- Hides the keys and headphone socket on a television's front.
- Datum: hinge axis, across the set; forward is toward the viewer.
- Front opening: 120.6 mm wide, from 5.8 below the axis to 26.1 above.
- Hinge seats: slots 4.4 high in two walls 1.6 thick, with inner faces 60.3 from the middle. The slots open forward and the front panel closes them.
- Push catch on the middle plane, 17.5 above the axis: its jaws, 2.2 apart and 4 high, close on a peg whose tip is 5 behind the axis.
- Motion: 6.5 degrees inward to free the catch, then about 90 degrees down.
- Pushed by a finger, indoors; visible.
- 200,000 a year.

The hinge and the catch's peg should cost no extra pieces, so pivots and peg are moulded with the door in ABS, which bends without cracking and gives a good visible face.

The plate is 120 x 25.5 mm and 2.5 mm thick, leaving 0.3 mm at each side. Below the axis it turns into a quarter-round heel of 5.5 mm radius. The heel is centred on the hinge, so its 0.3 mm gap to the key panel below stays constant as the door turns.

The 4 mm pivots stand on small cheeks and reach 63.5 mm from the middle, right through the slotted walls. The mould parts through them.

The peg is 8 mm long with a 2 mm neck and a 3.4 mm arrow head, which the jaws hold from behind. A push of 6.5 degrees moves it 17.5 x tan 6.5° = 2 mm. A slide from above forms the head.

CAD program (CadQuery, mm):

```python
"""Door. Its origin lies on the pivots."""

import math

import cadquery as cq

DRAFT = 1 / 50
DOOR_W = 120
DOOR_H = 25.5
DOOR_T = 2.5
DOOR_R = 5.5
PIVOT_Z = 22.5
PIVOT_D = 4
CATCH_Z = 40
PEG_L = 8
PEG_H = 3.6


def drafted(x, z, width, height, radius, y_from, y_to, draft):
    """A rounded block along y, of the given size at y_from, that narrows by draft on every side."""
    length = y_from - y_to
    less = abs(length) * draft
    start = cq.Sketch().rect(width, height).vertices().fillet(radius).reset()
    end = (
        cq.Sketch()
        .rect(width - 2 * less, height - 2 * less)
        .vertices()
        .fillet(max(radius - less, 0.3))
        .reset()
    )
    return (
        cq.Workplane("XZ", origin=(x, y_from, z))
        .placeSketch(start, end.moved(cq.Location(cq.Vector(0, 0, length))))
        .loft(ruled=True)
    )


def both_sides(half):
    return [*half, *((-x, y) for x, y in reversed(half))]


inner_r = DOOR_R - DOOR_T
mid = math.sqrt(0.5)

door = (
    cq.Workplane("YZ")
    .moveTo(0, -DOOR_R)
    .threePointArc((DOOR_R * mid, -DOOR_R * mid), (DOOR_R, 0))
    .lineTo(DOOR_R, DOOR_H)
    .lineTo(inner_r, DOOR_H)
    .lineTo(inner_r, 0)
    .threePointArc((inner_r * mid, -inner_r * mid), (0, -inner_r))
    .close()
    .extrude(DOOR_W / 2, both=True)
)

for side in (-1, 1):
    door = door.union(
        drafted(side * DOOR_W / 2, -0.5, 2 * DOOR_T, PIVOT_D + 2, 0.3, DOOR_R - 1.5, -PIVOT_D / 2 - 0.1, DRAFT)
    )  # cheek

door = door.intersect(
    cq.Workplane("XY")
    .polyline(both_sides([(DOOR_W / 2 - 0.1, -DOOR_R), (DOOR_W / 2, 0), (DOOR_W / 2 - 0.1, DOOR_R)]))
    .close()
    .extrude(DOOR_H, both=True)
)

for side in (-1, 1):
    door = door.union(
        cq.Workplane("YZ", origin=(side * (DOOR_W / 2 - 1), 0, 0))
        .circle(PIVOT_D / 2)
        .extrude(side * 4.5)
    )

# arrow-headed peg for the catch
door = door.union(
    cq.Workplane("XY", origin=(0, DOOR_R - DOOR_T, CATCH_Z - PIVOT_Z))
    .polyline(both_sides([(2.5, 0), (1, 4.8 - PEG_L), (1, 3 - PEG_L), (1.7, 2.6 - PEG_L), (0.4, -PEG_L)]))
    .close()
    .extrude(PEG_H / 2, both=True)
)

result = door
```
